The rotor of a servo motor carries sixteen magnets in two rows of eight, and needs a sheet-steel core under them: 72 sheets to each 36 mm row, 1.15 million a year.

From the shaft's axis: the shaft's seat is 27.03 mm across, with a single straight groove 4.1 mm wide and 1.4 mm deep along both rows. The magnets are shells with an inner radius of 18.03 mm that span 41° each, eight evenly round. They are glued on and need locating while the glue sets.

The second row must stand 7.5° round from the first, to smooth the torque, and I want one sheet design for both rows. Peak torque is 18.3 N m, speed 4000 rpm.

The magnets turn with the core, so its field hardly changes and 0.5 mm M400-50A is good enough. A progressive die stamps it.

The ring runs from a 27 mm bore to 36 mm outside. Pressing it on the 27.03 mm seat strains it by 0.03 / 27, at most about 230 MPa, which the steel bears. A tongue 4 mm wide and 1.3 mm high fits the shaft's groove and fixes the angle.

That tongue sits 3.75° off the middle of a pole. Turn a pack over and its poles land 3.75° to the other side, so two packs on one groove differ by exactly 7.5°. One die serves both rows.

Eight ribs, 1 mm wide and 0.8 mm high, stand in the 1.26 mm gaps between magnets and space them for gluing.

CAD program (CadQuery, mm):

```python
"""Rotor lamination."""

import cadquery as cq

POLES = 8
ROTOR = 36
ROTOR_SEAT = 27
SKEW = 7.5
ROTOR_SHEET = 0.5
RIB, RIB_HEIGHT = 1, 0.8
TONGUE, TONGUE_PLAY, TONGUE_WAY = 4, 0.1, 1.4


def rotor_sheet():
    """Eight seats for the magnets between low ribs, and a tongue for the shaft's keyway.

    The tongue lies half the skew off a pole, so the second pack is skewed by turning it over.
    """
    ring = cq.Workplane("XY").circle(ROTOR / 2).circle(ROTOR_SEAT / 2).extrude(ROTOR_SHEET)
    ribs = (
        cq.Workplane("XY")
        .polarArray(ROTOR / 2 - RIB_HEIGHT / 2, 180 / POLES, 360, POLES)
        .rect(3 * RIB_HEIGHT, RIB)
        .extrude(ROTOR_SHEET)
        .edges("|Z")
        .fillet(0.3)
    )
    tongue = (
        cq.Workplane("XY")
        .center(ROTOR_SEAT / 2, 0)
        .rect(2 * (TONGUE_WAY - TONGUE_PLAY), TONGUE)
        .extrude(ROTOR_SHEET)
        .edges("|Z")
        .fillet(0.3)
        .rotate((0, 0, 0), (0, 0, 1), SKEW / 2)
    )
    return ring.union(ribs).union(tongue)


result = rotor_sheet()
```
